- Hitch ear on the front of a mounted implement. Two ears hold one lower link pin between them, and there are two such pairs: 6,000 ears a year.
- It joins the flat front of a 50.8 mm square steel tube with 6 mm corner radii.
- Pin centre: 84 mm ahead of that face and 12 mm below the tube's middle.
- The pin is 22 mm in diameter. The tractor's link sits between the two ears, 65 mm apart, and may lie off centre.
- Worst load on a pin: 1,350 N up together with 1,300 N back towards the tube, or 1,000 N forward. Most of it can fall on one ear.
- The pin is pushed in by hand, outdoors, after painting.

Each ear is a short cantilever, so I make it a flat plate standing on edge: 8 mm S355, laser-cut and MIG welded to the tube.

Its root is 40 mm high, which just covers the 38.8 mm flat of the tube's front. If one ear takes the full lift, 1,350 N × 84 mm gives 113 Nm, or 53 MPa at the root.

The top edge is level and the underside slopes down towards the pin. That sets the eye 12 mm low and leaves 32 mm from the pin's centre to both edges. The plate ends 24 mm ahead of the centre, with its front corners clipped and eased for the powder coat.

The hole is cut at 22.7 mm. The coat brings it to about 22.5 mm, which still leaves a hand fit on the 22 mm pin. A bar through all four ears holds them in line during welding.

The model, in FreeCAD:

```python
"""Lug. Along x from the beam: a level top edge, and an underside that falls to the eye."""

import FreeCAD as App
import Part
from FreeCAD import Vector

PLATE_T, EDGE_R = 8, 2  # corners of cut plates are eased for the coat
LUG_L, LUG_REACH, LUG_DROP = 108, 84, 12  # the pin lies below the beam's middle
LUG_NOSE_L, LUG_NOSE_H = 20, 8  # the clipped front corners
LUG_ROOT = 40
LUG_W = LUG_ROOT + 2 * LUG_DROP  # at the pin
LOWER_HOLE = 22.7

top, bottom, nose = LUG_ROOT / 2, LUG_ROOT / 2 - LUG_W, LUG_L - LUG_NOSE_L
points = [(0, -top), (LUG_REACH - LUG_NOSE_L, bottom), (nose, bottom), (LUG_L, bottom + LUG_NOSE_H),
          (LUG_L, top - LUG_NOSE_H), (nose, top), (0, top)]
outline = Part.makePolygon([Vector(x, y, 0) for x, y in points + points[:1]])
lug = Part.Face(outline).extrude(Vector(0, 0, PLATE_T))

corners = [e for e in lug.Edges
           if abs(e.tangentAt(e.FirstParameter).z) > 0.9 and e.CenterOfMass.x > EDGE_R]
lug = lug.makeFillet(EDGE_R, corners)
lug = lug.cut(Part.makeCylinder(LOWER_HOLE / 2, PLATE_T + 2, Vector(LUG_REACH, -LUG_DROP, -1)))

result = lug
Part.show(result)
```
